Two of these form the housing of a belt winch that swivels round a router's barrel. A machine has four winches: 16,000 halves a year.

Datum: the barrel's axis, x along the belt, z from the outer face.

- Barrel 69 mm. Winches stack at 22 mm pitch, and each must turn freely.
- A belt spool with an 85.4 mm bore and 132 mm tip diameter turns inside, about the barrel.
- Bearings 8 x 12 x 3.5 mm for three spindles: at (74.5, -17.2), (112.5, -7) and (112.5, 7), one at each end.
- Gear motor on one outer face at x 89: pilot 16 mm, two M3 screws at y ±14.
- A belt guard, 3.8 mm thick at its ears, is held at (125, ±11).
- At the end of its swing the winch meets a column 23 mm wide, 98 mm from the axis and about 20 degrees off the belt's line.
- Belt pull up to 295 N. Dealers must be able to open it.

With this many halves a year, one mould should make both. Every seat and bolt therefore has a mirror twin across x, so a half turned over fits its mate. Spigots on one side enter sockets on the other and line them up.

Together they are 21.8 mm high, which leaves 0.2 mm between winches. The plate is 3 mm thick, with pads to 4.4 mm where the bearings sit. A lip in each seat touches only the outer ring.

The hub is 85 mm outside and bored 69.4 mm. It carries the spool outside and slides on the barrel inside, so the belt's pull goes straight through it: 295 / (69 x 21.8) = 0.2 MPa. A groove hollows it into two thin walls, which mould without sinks.

Glass-filled nylon serves for hub and seats. Eight M3 bolts close a pair. Hexagonal pockets at every bolt can sink heads and nuts, so that stacked winches pass. Round notches in the outline let the arm swing fully to the column.

The part in CadQuery (millimetres):

```python
"""Arm half. Two of these, one turned over, close round the spool: spigots on the +y bolts enter sockets on the -y ones."""

import math
import cadquery as cq

DRAFT = 1
FINE_DRAFT = 0.6
M3_CLEAR = 3.4
HEX_POCKET = 5.8
BOSS_D = 10
SCREW_Y = 98
ARM_H = 21.8
ARM_PLATE = 3
ARM_R = 64
ARM_BORE = 69.4
HUB_D = 85
ARM_MID, ARM_POCKET_H, SPIGOT_D, SPIGOT_H = ARM_H / 2, 7.4, 5.4, 1.2
NOSE, NOTCH_R = [(55, 19), (73, 25.8), (105, 24.5), (130.4, 15.5)], 11.8
SWIVEL = (20.5, 69.7)  # the two ends of the swing, in degrees; the column stands at 90
HUB_BOLT_R, HUB_BOLT_ANGLES, MID_BOLT, FRONT_BOLT = 38.6, (50, 130), (102, 19), (125, 11)
MOTOR_X = 89
MOTOR_PILOT = 16
MOTOR_CIRCLE = 28
MODULE = 1.5
SPOOL_TEETH = 86
IDLER_TEETH = 16
PINION_TEETH = 14
SPOOL_GATE_R, TRACK_W, TRACK_DEPTH = 45.3, 4.2, 0.6  # the stub of the spool's gate runs free in a track in the arm's plate
BEARING_OD = 12
BEARING_W = 3.5
BEARING_Z = 0.9
PAD_Z = BEARING_Z + BEARING_W
PAD_R = 8
SEAT_PLAY = 0.03
ROLLER_X = 112.5
ROLLER_Y = 7
GUARD_Z, GUARD_BACK, MOUTH_X = 9, 121, 133.4
IDLER_R, IDLER_TO_PINION = MODULE * (SPOOL_TEETH + IDLER_TEETH) / 2, MODULE * (IDLER_TEETH + PINION_TEETH) / 2
IDLER_ANGLE = -math.degrees(math.acos((IDLER_R**2 + MOTOR_X**2 - IDLER_TO_PINION**2) / (2 * IDLER_R * MOTOR_X)))


def polar(radius, angle):
    return radius * math.cos(math.radians(angle)), radius * math.sin(math.radians(angle))


def slope(angle):
    return math.tan(math.radians(angle))


def both_sides(points):
    """The points and their mirror images across the x axis, in one round."""
    return [(x, -y) for x, y in points] + points[::-1]


IDLER_AT = polar(IDLER_R, IDLER_ANGLE)
HUB_BOLTS = [polar(HUB_BOLT_R, angle) for angle in HUB_BOLT_ANGLES]
SPINDLES = [IDLER_AT, (ROLLER_X, -ROLLER_Y), (ROLLER_X, ROLLER_Y)]  # idler, encoder roller, pinch roller
MOTOR_SCREWS = both_sides([(MOTOR_X, MOTOR_CIRCLE / 2)])


def peg(d, z0, z1, angle=DRAFT):
    """A round boss or hole, d across at z0, narrowing toward z1."""
    tip = d / 2 - abs(z1 - z0) * slope(angle)
    return turned([(0, z0), (d / 2, z0), (tip, z1), (0, z1)])


def turned(profile):
    """A body of revolution about z, from its (radius, z) corners."""
    return cq.Workplane("XZ").polyline(profile).close().revolve(360, (0, 0, 0), (0, 1, 0))


def placed(body, points):
    """Copies of the body, one at each point."""
    return cq.Workplane("XY").pushPoints(points).eachpoint(lambda loc: body.val().moved(loc))


def bolt_pocket(floor, through, rotation=0):
    """A hexagonal pocket for an M3 nut or head, with the bolt's hole going on from its floor."""
    flats = HEX_POCKET + 2 * floor * slope(FINE_DRAFT)
    return (
        cq.Workplane("XY")
        .polygon(6, flats / math.cos(math.radians(30)))
        .extrude(floor, taper=FINE_DRAFT)
        .rotate((0, 0, 0), (0, 0, 1), rotation)
        .union(peg(M3_CLEAR, floor, through, 0))
    )


def countersunk(hole, head, face, through):
    """A hole with a 90 degree countersink at the face."""
    cone = math.copysign((head - hole) / 2, through - face)
    return turned([(0, face), (head / 2, face), (hole / 2, face + cone), (hole / 2, through), (0, through)])


bore, hub, rise = ARM_BORE / 2, HUB_D / 2, ARM_MID * slope(FINE_DRAFT)
bolts = HUB_BOLTS + [MID_BOLT]
groove = turned(
    [(bore + 2.1, ARM_MID), (hub - 2.1, ARM_MID), (hub - 2.3, ARM_PLATE), (bore + 2.3, ARM_PLATE)]
).cut(placed(peg(BOSS_D + 0.6, 0, ARM_H), both_sides(HUB_BOLTS)))

nose = cq.Workplane("XY").polyline(both_sides(NOSE)).close().extrude(ARM_PLATE)
half = cq.Workplane("XY").circle(ARM_R).extrude(ARM_PLATE).union(nose)
half = half.edges("|Z").filter(lambda e: 0 < e.Center().x < ARM_R and abs(e.Center().y) > 1).fillet(4)
half = half.edges("|Z").edges(">X").fillet(4)
# room for the column at the end of the swing
half = half.cut(placed(peg(2 * NOTCH_R, 0, ARM_PLATE, 0), both_sides([polar(SCREW_Y, 90 - SWIVEL[1])])))

inner, outer, floor = SPOOL_GATE_R - TRACK_W / 2, SPOOL_GATE_R + TRACK_W / 2, ARM_PLATE - TRACK_DEPTH
half = (
    half.cut(turned([(inner, ARM_PLATE), (inner + TRACK_DEPTH, floor), (outer - TRACK_DEPTH, floor), (outer, ARM_PLATE)]))
    .union(peg(HUB_D, ARM_PLATE, ARM_MID, FINE_DRAFT))
    .cut(groove)
    .cut(turned([(0, 0), (bore + 0.5, 0), (bore, 0.5), (bore + rise, ARM_MID), (0, ARM_MID)]))
)

# pads that hold the bearings
bearings = both_sides([IDLER_AT, SPINDLES[2]])
guard_room = (  # room for the guard's floor
    cq.Workplane("XY")
    .box(MOUTH_X - GUARD_BACK + 0.4, 8.8, PAD_Z - ARM_PLATE, centered=(False, True, False))
    .translate((GUARD_BACK - 0.4, 0, ARM_PLATE))
)
pads = (
    cq.Workplane("XY")
    .box(FRONT_BOLT[0] - ROLLER_X, 2 * FRONT_BOLT[1], PAD_Z - ARM_PLATE, centered=(False, True, False))
    .translate((ROLLER_X, 0, ARM_PLATE))
    .cut(guard_room)
)
half = half.union(pads)
for point in bearings:
    half = half.union(placed(peg(2 * PAD_R, ARM_PLATE, PAD_Z, 0), [point]))

for bolt, top in ((MID_BOLT, ARM_MID), (FRONT_BOLT, GUARD_Z)):
    half = half.union(placed(peg(BOSS_D, ARM_PLATE, top), both_sides([bolt])))
half = half.union(placed(peg(SPIGOT_D, ARM_MID, ARM_MID + SPIGOT_H, 3), bolts))
half = half.cut(placed(peg(SPIGOT_D + 0.25, ARM_MID, ARM_MID - SPIGOT_H - 0.2, 3), [(x, -y) for x, y in bolts]))
for x, y in both_sides(bolts + [FRONT_BOLT]):
    pocket = bolt_pocket(ARM_POCKET_H, ARM_H, math.degrees(math.atan2(y, x)) + 30)
    half = half.cut(pocket.translate((x, y, 0)))

# MR128 seats; the lip bears on the outer ring only
seat = (BEARING_OD + SEAT_PLAY) / 2
bearing_seat = turned(
    [(0, 0), (seat - 0.7, 0), (seat - 0.7, BEARING_Z), (seat, BEARING_Z), (seat, PAD_Z - 0.6), (seat + 0.3, PAD_Z), (0, PAD_Z)]
)
half = half.cut(placed(bearing_seat, bearings))
half = half.cut(placed(peg(MOTOR_PILOT + 0.15, 0, ARM_PLATE, 0), [(MOTOR_X, 0)]))
half = half.cut(placed(countersunk(M3_CLEAR, 6.72, ARM_PLATE, 0), MOTOR_SCREWS))

result = half
```
